- Holds a start and a reset button at the side of a field robot.
- Datum: midway between the buttons, on the face of the frame; x along the vehicle, y up.
- The frame above is a 40 mm slotted rail covering y = 26 to 66. Its slot, at y = 46, takes M5 nuts.
- Each button has a 16 mm threaded neck, a 20 mm collar in front, and a nut behind that is 22 mm over its corners. The body reaches 28 mm behind the collar.
- Gloved fingers must press one button without the other.
- Another plate ends at x = -40.
- A push of 50 N; sun and rain.
- 50 a year.

The buttons have to hang below the rail, because their bodies need free space behind them. So this is a plate held at its top edge. I print it in PA12: 50 a year do not pay for a mould, and the outline can be rounded for nothing.

The buttons stand 32 mm apart, which leaves 12 mm between their collars for a gloved finger. Their holes are 16.3 mm. The nuts end 15 mm below the rail.

The plate is 74 mm wide, inside the 40 mm limit on its left, and 90 mm high, flush with the rail's top. Two 5.5 mm holes, 44 mm apart, meet the slot.

At 6 mm thick, a 50 N push 26 mm below the rail gives 1.3 N m over a 74 × 6 mm section, about 3 MPa. Corners of 7 mm radius and a 1 mm chamfer round the front leave no sharp edge at hand height.

The part in build123d (millimetres):

```python
"""Button plate. The origin lies between the two buttons, on the plate's back."""

from dataclasses import dataclass
from build123d import *

CLEAR = {3: 3.4, 4: 4.5, 5: 5.5, 6: 6.6, 8: 9, 12: 13.5}
MODULE = 40
CAGE_TOP = 675
PANEL = 6
BUTTON_PLATE = (74, 90)
BUTTON_Z = 609
BUTTON_STEP = 32
BUTTON_D = 16
BUTTON_SCREW_STEP = 44


def point(place, *at):
    return (place * Pos(*at)).position


def way(place, *along):
    return point(place, *(along or (0, 0, 1))) - place.position


@dataclass(frozen=True)
class Bore:
    """A drilled hole, perhaps tapped, countersunk or reamed."""
    at: Vector
    along: Vector
    d: float
    depth: float
    tap: int = 0
    thread: float = 0
    sink: float = 0
    ream: bool = False
    through: bool = True
    pointed: bool = False

    def moved(self, place):
        return Bore(point(place, self.at), way(place, self.along), self.d, self.depth, self.tap, self.thread, self.sink, self.ream, self.through, self.pointed)

    def seat(self, lift=0.0):
        """Where a screw's head bears, so far above the mouth."""
        return Plane(origin=self.at - self.along * lift, z_dir=-self.along).location


def plain(at, along, d, depth, **more):
    return Bore(Vector(at), Vector(along).normalized(), d, depth, **more)


def drill(bores):
    """Cuts the holes from the part that is being built. Threads are plain, at their major diameter."""
    tools = []
    for b in bores:
        r = b.d / 2
        if b.tap:
            wall = [(b.tap / 2, -0.1), (b.tap / 2, b.thread)] + [(r, b.thread), (r, b.depth)] * (b.depth > b.thread)
        else:
            wall = [(b.sink / 2, -2), (b.sink / 2, 0), (r, b.sink / 2 - r), (r, b.depth)] if b.sink else [(r, 0), (r, b.depth)]
        tip = 0.3 * b.d if (b.ream or b.pointed) and not b.through else 0
        outline = Wire.make_polygon([(x, 0, z) for x, z in ((0, wall[0][1]), *wall, (0, b.depth + tip))])
        tools.append(Plane(origin=b.at, z_dir=b.along) * Solid.revolve(Face(outline), 360, Axis.Z))
    add(tools, mode=Mode.SUBTRACT)


top = CAGE_TOP - BUTTON_Z
with BuildPart() as panel:
    with BuildSketch():
        with Locations((0, top)):
            RectangleRounded(*BUTTON_PLATE, 7, align=(Align.CENTER, Align.MAX))
    extrude(amount=PANEL)
    chamfer(panel.faces().sort_by(Axis.Z)[-1].edges(), 1)
    drill([plain((s * step / 2, y, 0), (0, 0, 1), d, PANEL) for s in (-1, 1) for step, y, d in ((BUTTON_STEP, 0, BUTTON_D + 0.3), (BUTTON_SCREW_STEP, top - MODULE / 2, CLEAR[5]))])

result = panel.part
```
